The tilting body of a robot wrist. Datum is the point where the pitch axis crosses the tool axis.

It swings in a fork 90 mm wide. On one side, a reducer's output turns it: face 34 mm out, hub 38 mm, six M5 on a 27 mm circle, 3 mm dowel. The screws' heads lie on a steel ring inside the body, 40 mm across and 3 mm thick, with a 14 mm bore. The reducer's fixed 62 mm body starts 3 mm further out. On the other side, a 35 × 47 × 7 mm bearing sits on a fixed hollow trunnion, its outer face 43 mm out. Through the cheek on that side, 36 mm above the pitch axis, a 4 mm pin sets the pitch to zero.

A nose piece bolts on 50 mm ahead: 62 mm pilot, eight M4 on a 71 mm circle, 84 mm outside. It carries a 40 mm square motor that reaches 86 mm back into the housing. The motor's cable outlet stands 28 mm off its axis on the bearing side, and its leads leave through the trunnion. A fixed buffer, 40 mm across, stands 60 mm behind the pitch axis and stops the body just past 120° of pitch either way.

Peak pitch torque 56 N m. 400 a year.

Two crossing axes and a motor inside call for a casting: A356, sand-cast over one core and milled from both sides and the front.

The body is a drum of 49 mm radius, 11 mm clear of the buffer, and 86 mm wide, which leaves 2 mm to each cheek. An 84 mm neck runs forward to the nose; its side meets the buffer at the ends of the pitch travel.

The cored room is 45 mm square and ends 38 mm behind the pitch axis, 2 mm past the motor. A channel toward the bearing side runs its whole length, because the cable outlet has to slide in with the motor.

The reducer's hub is centred in a 38 mm recess 1.5 mm deep. The wall behind it is only 5 mm, as the motor needs the space. Six M5 at 11 kN hold 6 × 11 × 0.15 × 13.5 = 134 N m by friction, over twice the peak. They are driven through the bearing's side before the motor goes in. Bare A356 would yield under their heads, at 330 MPa; the steel ring, in a 41 mm seat, brings that down to 70 MPa. The bearing's bore has 0.04 mm of play and 0.5 mm of end float, so the reducer alone locates the wrist.

The model, in build123d:

```python
"""Wrist housing."""

import math
from collections import namedtuple
from functools import cache
from build123d import *

STOCK = 2.5  # left on cast faces for machining
DRAFT = math.tan(math.radians(1.5))
LARGEST_BORED = 100
SLIP, END_FLOAT = 0.04, 0.5  # round and behind the outer ring of a floating bearing
LEAD_IN = 0.5
PITCH = {3: 0.5, 4: 0.7, 5: 0.8, 6: 1, 8: 1.25, 10: 1.5, 12: 1.75, 16: 1.5}  # M16 is the fine thread of a cable gland
CLEAR = {3: 3.4, 4: 4.5, 5: 5.5, 6: 6.6, 8: 9, 10: 11, 12: 13.5}
AHEAD = (1, 0, 0)
BACK = (-1, 0, 0)
NEAR = (0, 1, 0)
FAR = (0, -1, 0)
Cut = namedtuple("Cut", "kind d depth way points above cored", defaults=(0, 0))
Facing = namedtuple("Facing", "plane outline above")
Spigot = namedtuple("Spigot", "d depth way at clear")
Slot = namedtuple("Slot", "width depth way ends")


def circle_of(pcd, count, first=None):
    first = 180 / count if first is None else first
    return [(pcd / 2 * math.cos(t), pcd / 2 * math.sin(t)) for t in (math.radians(first + 360 * k / count) for k in range(count))]


def corners(u, v, about=(0, 0)):
    return [(about[0] + a * u, about[1] + b * v) for a, b in ((1, -1), (1, 1), (-1, 1), (-1, -1))]


def oblong(u0, u1, v0, v1, r):
    return [(u, v, r) for u, v in corners((u1 - u0) / 2 - r, (v1 - v0) / 2 - r, ((u0 + u1) / 2, (v0 + v1) / 2))]


def at_x(x, spots, z=0):
    return [(x, u, z + v) for u, v in spots]


def at_y(y, spots, about=(0, 0)):
    return [(about[0] + u, y, about[1] + v) for u, v in spots]


CENTRE = [(0, 0)]
Plug = namedtuple("Plug", "name wide long")
PLUG_LARGE = Plug("Large plug", 22, 12)
PLUG_MEDIUM = Plug("Medium plug", 16, 10)
PLUG_SMALL = Plug("Small plug", 12, 8)
Motor = namedtuple("Motor", "name frame length flange pilot pcd screw shaft reach torque peak grams lead plug")
SERVO_1500 = Motor("1500 W", 90, 158, 10, 80, 100, 6, 19, 40, 4.8, 14.3, 4700, 10, PLUG_LARGE)
SERVO_750 = Motor("750 W", 80, 128, 10, 70, 90, 6, 19, 40, 2.4, 7.2, 2900, 7, PLUG_MEDIUM)
SERVO_200 = Motor("200 W", 60, 102, 8, 50, 70, 5, 14, 25, 0.64, 1.9, 1200, 6, PLUG_SMALL)
SERVO_100 = Motor("100 W", 40, 86, 6, 30, 46, 3, 8, 14, 0.32, 0.95, 560, 5, PLUG_SMALL)  # with flying leads
Cup = namedtuple("Cup", "name hub proud body seat flange thick spigot spigot_high pcd count screw out_pcd out_count out_screw dowel bore grams")
CUP_50 = Cup("50", 112, 5, 158, 69, 190, 16, 135, 4, 174, 14, 8, 84, 8, 12, 6, 19, 8900)
CUP_40 = Cup("40", 90, 5, 127, 51, 160, 16, 110, 4, 144, 10, 8, 68, 8, 10, 6, 19, 5000)
CUP_17 = Cup("17", 38, 3, 62, 18, 79, 7, 48, 2, 71, 8, 4, 27, 6, 5, 3, 8, 520)
CUP_J6 = CUP_17._replace(name="17-50", out_screw=4)
DOWEL_LONG = {3: 10, 6: 16}
DOWEL_SUNK = {d: long / 2 + 0.5 for d, long in DOWEL_LONG.items()}  # in the piece that it is pressed into
Bearing = namedtuple("Bearing", "name bore outer wide")
FLOATING = B6818, B6815, B6807, B6801 = Bearing("6818", 90, 115, 13), Bearing("6815", 75, 95, 10), Bearing("6807", 35, 47, 7), Bearing("6801", 12, 21, 5)
B3004 = Bearing("3004", 20, 42, 16)
B3900 = Bearing("3900", 10, 22, 10)
SEAL_WRIST = (14, 22, 4)
SEAL_INPUT = (26, 37, 7)
Input = namedtuple("Input", "name bearing thick boss first length seal cone clip clip_groove port ports")
INPUT_LARGE = Input("Large", B3004, 12, 54, 15, 35, SEAL_INPUT, 3.6, 1.75, 44.5, 6, circle_of(102, 2, 77))
INPUT_ELBOW = INPUT_LARGE._replace(thick=17, ports=circle_of(116, 2, 72))
INPUT_SMALL = Input("Small", B3900, 11, 29, 8, 20.5, SEAL_WRIST, 2.7, 1, 23, 4, circle_of(56, 2))
Fork = namedtuple("Fork", "unit input motor bearing face wall hub gap trunnion trunnion_pcd trunnion_screw trunnion_thick")
FORKS = {
    "J2": Fork(CUP_50, INPUT_LARGE, SERVO_1500, B6818, 32, 16, 85, 88, 146, 132, 6, 8),
    "J3": Fork(CUP_40, INPUT_ELBOW, SERVO_750, B6815, 38, 13, 73, 76, 126, 108, 6, 8),
    "J5": Fork(CUP_17, INPUT_SMALL, SERVO_200, B6807, 34, 5, 43, 45, 63, 56, 3, 4),
}
LINER_SEAT = B6818.outer + 8  # for a larger joint's bearing; not used here
CENTRED, CENTRING_PIN, HUB_CLEAR = ("J2", "J3"), 25, 1
J6_FACE = 83
Origin = namedtuple("Origin", "d in_fork in_hub")
ORIGINS = {"J2": Origin(6, (0, -88), (-88, 0)), "J3": Origin(6, (80, 0), (0, 80)), "J5": Origin(4, (0, 36), (0, 36))}
WRIST_R = 49
NOSE_D = 84
J6_SEAT = J6_FACE - CUP_J6.seat - CUP_J6.thick
WRIST_FACE = J6_SEAT - 8


def half_section(points):
    """The sketch of a turned shape, from (radius, z) corners."""
    return Face(Wire.make_polygon([(r, 0, z) for r, z in points]))


def turned(points, plane=Plane.XY, blends=()):
    """A body of revolution about the plane's normal; blends: (index of a corner, radius)."""
    sketch = half_section(points)
    for k, radius in blends:
        sketch = sketch.fillet_2d(radius, [sketch.vertices().sort_by_distance((points[k][0], 0, points[k][1]))[0]])
    return plane * Solid.revolve(sketch, 360, Axis.Z)


def rod(d, at, way, length):
    return Solid.make_cylinder(d / 2, length, Plane(at, z_dir=way))


def outline(circles, inset=0.0):
    """The sketch inside a band laid anticlockwise round circles (u, v, radius)."""
    rounds = [(Vector(u, v), r - inset) for u, v, r in circles]
    normals = [math.atan2((b - a).Y, (b - a).X) - math.acos((ra - rb) / (b - a).length) for (a, ra), (b, rb) in zip(rounds, rounds[1:] + rounds[:1])]
    on = lambda k, turn: rounds[k % len(rounds)][0] + Vector(math.cos(turn), math.sin(turn)) * rounds[k % len(rounds)][1]
    edges = []
    for k, leaves in enumerate(normals):
        meets = normals[k - 1]
        edges.append(Edge.make_three_point_arc(on(k, meets), on(k, meets + (leaves - meets) % math.tau / 2), on(k, leaves)))
        edges.append(Edge.make_line(on(k, leaves), on(k + 1, leaves)))
    return Face(Wire(edges))


def slab(circles, *levels, plane=Plane.XY):
    """A drafted body of that outline, through levels (height above the plane, inset)."""
    return Solid.make_loft([plane.offset(h) * outline(circles, inset).outer_wire() for h, inset in levels], ruled=True)


def barrel(radius, half, edge):
    """A joint's hub about Y, drafted to both sides."""
    tip = radius - half * DRAFT
    return turned([(0, -half), (tip, -half), (radius, 0), (tip, half), (0, half)], Plane((0, 0, 0), BACK, FAR), [(1, edge), (3, edge)])


def cutter(cut):
    """What one cut takes away, from z = 0 down."""
    r, deep = cut.d / 2, cut.depth
    if cut.kind == "tap":
        core, drilled = r - PITCH[cut.d] / 2, deep + 3 * PITCH[cut.d]
        return turned([(0, cut.above), (r, cut.above), (r, -deep), (core, -deep), (core, -drilled), (0, -drilled - core * 0.364)])
    if cut.kind == "ream":
        return turned([(0, cut.above), (r, cut.above), (r, -deep), (r - 0.1, -deep), (r - 0.1, -deep - 1), (0, -deep - 1 - (r - 0.1) * 0.364)])
    if cut.kind == "blind":
        return turned([(0, cut.above), (r, cut.above), (r, -deep), (0, -deep - r * 0.6)])
    if cut.kind == "fit":
        return turned([(0, 0), (r + LEAD_IN, 0), (r, -LEAD_IN), (r, -deep), (0, -deep)])
    return turned([(0, cut.above), (r, cut.above), (r, -deep), (0, -deep)])


def machine(cuts):
    """Takes faces, seats and holes out of the piece that is being built."""
    for cut in cuts:
        if isinstance(cut, Facing):
            extrude(cut.plane * outline(cut.outline), cut.above + 0.5, dir=cut.plane.z_dir, mode=Mode.SUBTRACT)
        elif isinstance(cut, Slot):
            a, b = map(Vector, cut.ends)
            sketch = Plane(a, b - a, cut.way) * outline([(0, 0, cut.width / 2), ((b - a).length, 0, cut.width / 2)])
            extrude(sketch, cut.depth, dir=-Vector(cut.way), mode=Mode.SUBTRACT)
        elif isinstance(cut, Spigot):
            r = cut.d / 2
            waste = [(r - LEAD_IN, 0), (r, -LEAD_IN), (r, -cut.depth), (cut.clear / 2, -cut.depth), (cut.clear / 2, 0)]
            add(turned(waste, Plane(cut.at, z_dir=cut.way)), mode=Mode.SUBTRACT)
        else:
            tool = cutter(cut)
            add([Plane(p, z_dir=cut.way) * tool for p in cut.points], mode=Mode.SUBTRACT)


def hub_cuts(joint):
    """The seats and holes in the link that swings inside a fork."""
    fork, unit, bearing = FORKS[joint], FORKS[joint].unit, FORKS[joint].bearing
    floor, shoulder = fork.face + unit.proud - 1.5, bearing.outer - bearing.wide // 2 - 1
    housing = LINER_SEAT if bearing.outer > LARGEST_BORED else bearing.outer + SLIP
    recess, dowel_hole = (floor - fork.face, FAR, at_y(-floor, CENTRE)), Cut("ream", unit.dowel, DOWEL_SUNK[unit.dowel], FAR, at_y(-fork.face, [(unit.out_pcd / 2, 0)]))
    if joint in CENTRED:
        locating = [Cut("seat", unit.hub + HUB_CLEAR, *recess), dowel_hole, Cut("fit", CENTRING_PIN, fork.wall + 1, NEAR, at_y(fork.wall - fork.face, CENTRE))]
    else:
        locating = [Cut("fit", unit.hub, *recess), dowel_hole]
    return [
        Cut("seat", unit.body + 3, 0, FAR, at_y(-floor, CENTRE), STOCK if joint != "J5" else fork.hub - floor),
        Cut("drill", CLEAR[unit.out_screw], fork.wall + STOCK, FAR, at_y(-fork.face, circle_of(unit.out_pcd, unit.out_count))),
        Cut("fit", housing, bearing.wide + END_FLOAT, NEAR, at_y(fork.hub, CENTRE), cored=shoulder - 2 * STOCK),
        Cut("seat", shoulder, 8, NEAR, at_y(fork.hub - bearing.wide, CENTRE), cored=shoulder - 2 * STOCK),
        Cut("seat", shoulder - 2, 0, NEAR, at_y(fork.wall - fork.face, CENTRE), STOCK if joint != "J5" else 3 * STOCK),
        *locating,
        Cut("ream", ORIGINS[joint].d, 6, NEAR, at_y(fork.hub, [ORIGINS[joint].in_hub])),
    ]


@cache
def wrist_skin():
    with BuildPart() as skin:
        add(barrel(WRIST_R, FORKS["J5"].hub, 8))
        add(rod(NOSE_D, (0, 0, 0), AHEAD, WRIST_FACE + STOCK))
    return skin.part


@cache
def wrist_room():
    half = SERVO_100.frame / 2 + STOCK
    with BuildPart() as room:
        add(slab(oblong(-half, half, -half, half, 5), (-38, 0), (WRIST_FACE + 6, 0), plane=Plane.YZ))
        add(slab(oblong(0, 32, -half, half, 5), (-38, 0), (22, 0), plane=Plane.YZ))  # way of the motor's leads
        add(slab(oblong(0, 30, -10, 10, 4), (0, 0), (WRIST_FACE + 6, 0), plane=Plane.YZ))  # and of their outlet, as the motor goes in
    return room.part


NOSE_PILOT = 62
WRIST_CUTS = [
    *hub_cuts("J5"),
    Cut("seat", NOSE_D + 6, 0, AHEAD, at_x(WRIST_FACE, CENTRE), STOCK, 44),
    Cut("fit", NOSE_PILOT, 3, AHEAD, at_x(WRIST_FACE, CENTRE), cored=44),
    Cut("tap", CUP_J6.screw, 12, AHEAD, at_x(WRIST_FACE, circle_of(CUP_J6.pcd, CUP_J6.count))),
]

with BuildPart() as wrist:
    add(wrist_skin())
    add(wrist_room(), mode=Mode.SUBTRACT)
    machine(WRIST_CUTS)

result = wrist.part
```
